- The disc lies between the two like halves of a track robot's idler wheel. It spaces them and closes the floor of the groove between them.
- Datum: wheel axis. The hub's seat is 56 mm across.
- Six sleeves, 10 mm across and 11 mm long, pass through both halves' 3.5 mm webs and the disc. They stand at radius 37.5, every 60 degrees from 0.
- Three M6 screws at radius 78, at 60, 180 and 300 degrees, clamp the halves near the rim.
- The groove's floor is at radius 94. Belt lugs pass in it, their tips at radius 96.
- The idler transmits no torque; the halves' rims carry the belt.
- Wet, with grit. Needed: 200 a year.

The sleeves fix the thickness: 11 less two webs of 3.5 leaves 4 mm. That is a standard sheet, so the disc is laser-cut from 5052, tumbled to take off the burr, and anodised against the wet.

Its rim is a plain circle of 188 mm, level with the groove's floor, which leaves the lug tips 2 mm. The centre hole is 56.2 mm and the sleeve holes are 10.2, so hub and sleeves place the disc closely. The rim screws only clamp, and get 7.6 mm holes that can't fight the sleeves.

With no torque to carry, most of the middle can go. Three curved windows, 32 mm wide, take out about 100 g and leave some 160 g. They stop short of the rim screws, so each screw still clamps on solid metal. A 12 mm ring stays outside them to hold the halves apart at the groove.

CAD program (CadQuery, mm):

```python
"""Idler disc."""

from math import cos, radians, sin
import cadquery as cq

CLEAR = {3: 3.4, 4: 4.5, 5: 5.5, 6: 6.6, 8: 9}  # ISO 273 clearance holes
DISC_T = 4
DISC_WINDOW = (66, 32, 64)
WHEEL_RIBS = 6
GROOVE_R = 94
RIM_SCREW_R = 78
RIM_SCREW_ANGLES = (60, 180, 300)
HUB_D = 56
HUB_SCREW_R = 37.5
SLEEVE_D = 10


def polar(centre, r, angle):
    return centre[0] + r * cos(radians(angle)), centre[1] + r * sin(radians(angle))


HUB_HOLES = [polar((0, 0), HUB_SCREW_R, 360 * k / WHEEL_RIBS) for k in range(WHEEL_RIBS)]
RIM_HOLES = [polar((0, 0), RIM_SCREW_R, angle) for angle in RIM_SCREW_ANGLES]


def make_idler_disc():
    r, wide, span = DISC_WINDOW
    inner, outer = r - wide / 2, r + wide / 2
    disc = (
        cq.Workplane("XY")
        .circle(GROOVE_R)
        .circle((HUB_D + 0.2) / 2)
        .pushPoints(HUB_HOLES)
        .circle((SLEEVE_D + 0.2) / 2)
        .pushPoints(RIM_HOLES)
        .circle((CLEAR[6] + 1) / 2)
    )
    for angle in RIM_SCREW_ANGLES:
        middle = angle + 60
        start, end = middle - span / 2, middle + span / 2
        disc = (
            disc.moveTo(*polar((0, 0), inner, start))
            .threePointArc(polar((0, 0), inner, middle), polar((0, 0), inner, end))
            .threePointArc(
                polar(polar((0, 0), r, end), wide / 2, end + 90),
                polar((0, 0), outer, end),
            )
            .threePointArc(polar((0, 0), outer, middle), polar((0, 0), outer, start))
            .threePointArc(
                polar(polar((0, 0), r, start), wide / 2, start - 90),
                polar((0, 0), inner, start),
            )
            .close()
        )
    return disc.extrude(DISC_T / 2, both=True)


result = make_idler_disc()
```
